Cover for the three-cell battery bay in the back of a children's toy. Datum: the centre of the bay on the seat face that the cover lies on.

- Recess in the back: 58.9 x 47.3 mm, 1.6 mm deep, corner radius 1.15. An 8.5 mm wide round-ended bay runs up from it to 31.35 mm above the datum.
- One 2.3 mm tapping screw with a 4.4 mm head, 27.1 mm above the datum. A 5 mm retaining washer sits on it behind the cover and must keep the screw with the cover under a 20 N pull.
- Two openings at the lower edge, 7 mm either side of the middle, each 6.6 mm wide, from 21.65 to 24.35 mm below the datum. Below them is free space behind the back's skin, whose inner face lies 0.4 mm behind the seat face.
- Opens only with a tool; outer face flush; dry indoor use.
- 100,000 a year.

One screw at the top has to be enough, so the lower edge must hook in. I mould the cover in ABS as a flat plate 1.6 mm thick, which fills the recess flush. At 58.6 x 47 mm it has 0.15 mm of play a side, and an 8.2 mm wide ear carries the screw.

The screw hole is 2.7 mm: it clears the 2.3 mm thread but stops the 5 mm washer, so the screw cannot leave the cover.

Two tabs, 6 mm wide, pass through the openings with 0.3 mm a side. Their lips are 1.3 mm thick and reach 2.2 mm below the plate's edge, about 1.3 mm of it behind the skin. They lie 0.6 mm behind the seat face, 0.2 mm clear of the skin, so the cover can be tilted in. Each lip's free part stands wholly beyond the plate's edge, so a mould that opens straight forms it without a slide.

The model, in CadQuery:

```python
"""Battery door, drawn where it sits in the toy: the brief's datum is at (0, 30.1, 105.5), y points out of the back and z up."""

import cadquery as cq

SIDES = (1, -1)  # left, right
CLEAR_D = 2.7
CELL_Z = 105.5
BAY_X = 28.3
BAY_H = 45
DOOR_Y, DOOR_T, DOOR_LAP, DOOR_TAB_X, DOOR_SCREW_Z = 30.1, 1.6, 1, 7, 132.6
BACK_Y = DOOR_Y + DOOR_T
DOOR_BOSS_D = 8

low = CELL_Z - BAY_H / 2
tabs = [(s * DOOR_TAB_X, 0) for s in SIDES]

screw_lug = (
    cq.Workplane("XZ", origin=(0, BACK_Y, DOOR_SCREW_Z - 3))
    .slot2D(6 + DOOR_BOSS_D + 0.2, DOOR_BOSS_D + 0.2, 90)
    .extrude(DOOR_T)
)
tab_roots = (
    cq.Workplane("XY", origin=(0, DOOR_Y - 1.9, low - 0.1))
    .pushPoints(tabs)
    .box(6, 2.2, 1.8, centered=(True, False, True))
)
tab_tips = (
    cq.Workplane("XY", origin=(0, DOOR_Y - 1.9, low - 1.5))
    .pushPoints(tabs)
    .box(6, 1.3, 3.4, centered=(True, False, True))
)
screw_hole = (
    cq.Workplane("XZ", origin=(0, DOOR_Y + 3, DOOR_SCREW_Z))
    .circle(CLEAR_D / 2)
    .extrude(4)
)

door = (
    cq.Workplane("XZ", origin=(0, BACK_Y, CELL_Z))
    .rect(2 * (BAY_X + DOOR_LAP), BAY_H + 2 * DOOR_LAP)
    .extrude(DOOR_T)
    .edges("|Y")
    .fillet(1)
    .union(screw_lug)
    .union(tab_roots)
    .union(tab_tips)
    .cut(screw_hole)
)

result = door
```
